Cables run through the hollow joints of a robot arm and twist as it moves. At five joint boards two looms must be held, and at a sixth one, so that the twist never reaches the soldered or plugged ends. At each board, two like pieces face each other to grip them; design that piece.

- Two posts with M2.5 threads stand on the board, 37.2 mm apart.
- One loom crosses midway between the posts, the other 9.5 mm to one side, both square to the line of the posts. At the sixth board, only the loom to one side is there.
- Each loom is 7.2 mm thick, wrapped in silicone tape where it is held.
- The looms twist by up to 170° either way, for years, and their sleeves must not chafe.
- The piece must not conduct.
- 720 a year.

Two identical halves need one drawing and can't be mixed up. Each is a bar 44 mm long and 7 mm wide, with 3 mm ears for the screws and a 5 mm body between them.

The body has two half-round throats of 3.4 mm radius, one in the middle and one 9.5 mm aside. The second half is turned over about the line of the posts, so its throats meet the first's. Closed, they are 6.8 mm wide, so they squeeze the 7.2 mm loom by 0.4 mm. A radius of 3.6 mm, half the loom's thickness, would squeeze it by nothing and let its twist through. The throats widen by 0.6 mm toward both faces, which keeps a twisting sleeve off a sharp edge. Halfway through, there is 1.6 mm of plastic behind each throat and 2.7 mm between the two; at the faces 1 and 1.5 mm remain.

PETG insulates and is tough enough for this light grip. The clamp is printed on its side, so the throats stand upright without support. The layers then lie in the plane in which the screws bend the bar, and aren't peeled apart.

CAD program (FreeCAD, mm):

```python
"""Loom clamp. One of two like halves, from their parting on z = 0; the looms are wrapped with silicone tape where it grips them."""

import math
import FreeCAD as App
import Part
from FreeCAD import Vector

CLEAR = {2.5: 2.9, 3: 3.4, 4: 4.5, 5: 5.5, 6: 6.6, 8: 9, 10: 11, 12: 13.5}

STANDOFF_R = 21.5
LOOM_CLAMP_EAR = 3
LOOM_CLAMP_T = 5
LOOM_CLAMP_W = 7
LOOM_D = 7.2
LOOM_WAYS = (0, -9.5)
LOOM_CLAMP_Y = STANDOFF_R * math.sin(math.radians(120))


def block(x, y, z):
    """A box on z = 0, centred in x and y."""
    return Part.makeBox(x, y, z, Vector(-x / 2, -y / 2, 0))


ears = block(LOOM_CLAMP_W, 2 * (LOOM_CLAMP_Y + 3.5), LOOM_CLAMP_EAR)
uprights = [e for e in ears.Edges if e.BoundBox.ZLength > LOOM_CLAMP_EAR / 2]
ears = ears.makeFillet(3, uprights)
body = block(LOOM_CLAMP_W, 2 * (LOOM_CLAMP_Y - 3.5), LOOM_CLAMP_T)
clamp = ears.fuse(body).removeSplitter()

holes = [
    Part.makeCylinder(CLEAR[2.5] / 2, LOOM_CLAMP_EAR + 2, Vector(0, s * LOOM_CLAMP_Y, -1))
    for s in (1, -1)
]

r, half = LOOM_D / 2 - 0.2, LOOM_CLAMP_W / 2  # closed, the throats squeeze the looms by 0.4
throat = Part.makeCylinder(r, 2, Vector(0, 0, -1)).multiFuse([
    Part.makeCone(r + 0.6, r, half - 1, Vector(0, 0, -half)),
    Part.makeCone(r, r + 0.6, half - 1, Vector(0, 0, 1)),
])
throat = throat.rotated(Vector(0, 0, 0), Vector(0, 1, 0), 90)
throats = [throat.translated(Vector(0, y, 0)) for y in LOOM_WAYS]

for cutter in holes + throats:
    clamp = clamp.cut(cutter)

result = clamp
Part.show(result)
```
